Design the core of a slip clutch that protects a small gearmotor when someone pushes or knocks the flipper it drives.

Distances are from the motor's face.
- Motor shaft: 3 mm, with a flat 1 mm from its axis, ending at 9.3. The motor's mount reaches to 4.5.
- Driven hub: bore 5.1 mm, web from 7.8 to 9.1. Beyond the web it has a recess, 7.8 mm across and 1 mm deep.
- On the motor side of the web follow a 0.5 mm washer, a disc spring 0.54 high as fitted, and an M5x0.5 nut 1.6 high.
- The washer's hole is 5.2 mm with a flat 2 mm from the axis. It must turn with the shaft, not with the hub.
- Clamping force 155 N; slip at 0.18 N m. The washer acts at 4.5 mm radius, and greased friction is 0.15.
- Eight a year, in dry air.

The sleeve joins the shaft, guides the hub and carries the clamping force. I turn it from 303 stainless, which cuts a clean fine thread, and broach the D-bore.

A flange, 7.6 mm across and 0.8 thick, lies in the hub's recess and forms one friction face at about 3.2 mm radius. With the washer's face that gives 0.15 × 155 × (3.2 + 4.5) = 179 N mm, the 0.18 N m asked.

The shank is 5 mm, threaded M5x0.5 over its lower part, and 4.2 mm long for a stack of 3.94 mm. Its lower end stays 0.4 mm off the mount. A flat 1.9 mm from the axis keys the washer, so a slip cannot turn spring or nut. The flat lies on the same side as the bore's flat and leaves a 0.88 mm wall; over the round of the bore only 0.38 mm would remain.

The bore is 0.02 mm clear all round, room for retaining compound.

The part in FreeCAD (millimetres):

```python
"""Clutch sleeve. Its bore takes the motor's 3 mm D-shaft, and retaining compound takes up the play. M5x0.5 for the nut, and a flat for the washer. The motor's face lies at z = 32."""

import math

import FreeCAD as App
import Part
from FreeCAD import Vector

MOTOR_AT = 32
MOTOR_SHAFT = 3
MOTOR_SHAFT_LONG = 9.3
MOTOR_FLAT = 1
MOUNT_W = 4.5
MOUNT_TO = MOTOR_AT + MOUNT_W
LEAD_IN = 0.3
SLEEVE_D = 5
SLEEVE_FLAT = 1.9
SLEEVE_FLANGE = (7.6, 0.8)
GLUE_GAP = 0.02
HUB_WEB = 1.3
SLEEVE_FROM, FLANGE_AT = MOUNT_TO + 0.4, MOTOR_AT + MOTOR_SHAFT_LONG - 0.2
SLEEVE_TO = FLANGE_AT + SLEEVE_FLANGE[1]
HUB_FROM = FLANGE_AT - HUB_WEB


def d_section(d, flat):
    r = d / 2
    y = math.sqrt(r**2 - flat**2)
    arc = Part.Arc(Vector(flat, y, 0), Vector(-r, 0, 0), Vector(flat, -y, 0))
    line = Part.LineSegment(Vector(flat, -y, 0), Vector(flat, y, 0))
    return Part.Face(Part.Wire([arc.toShape(), line.toShape()]))


SLEEVE_BORE, SLEEVE_FLAT_TO = d_section(MOTOR_SHAFT + 2 * GLUE_GAP, MOTOR_FLAT + GLUE_GAP), HUB_FROM + 0.2

lead_in = Part.makeCone(SLEEVE_D / 2 - LEAD_IN, SLEEVE_D / 2, LEAD_IN, Vector(0, 0, SLEEVE_FROM))
barrel = Part.makeCylinder(SLEEVE_D / 2, FLANGE_AT - SLEEVE_FROM - LEAD_IN, Vector(0, 0, SLEEVE_FROM + LEAD_IN))
flange = Part.makeCylinder(SLEEVE_FLANGE[0] / 2, SLEEVE_FLANGE[1], Vector(0, 0, FLANGE_AT))
sleeve = barrel.multiFuse([lead_in, flange]).removeSplitter()

flat = Part.makeBox(SLEEVE_D, SLEEVE_D, SLEEVE_D, Vector(SLEEVE_FLAT, -SLEEVE_D / 2, SLEEVE_FLAT_TO - SLEEVE_D))
sleeve = sleeve.cut(flat)
sleeve = sleeve.cut(SLEEVE_BORE.extrude(Vector(0, 0, SLEEVE_TO)))

result = sleeve.removeSplitter()
Part.show(result)
```
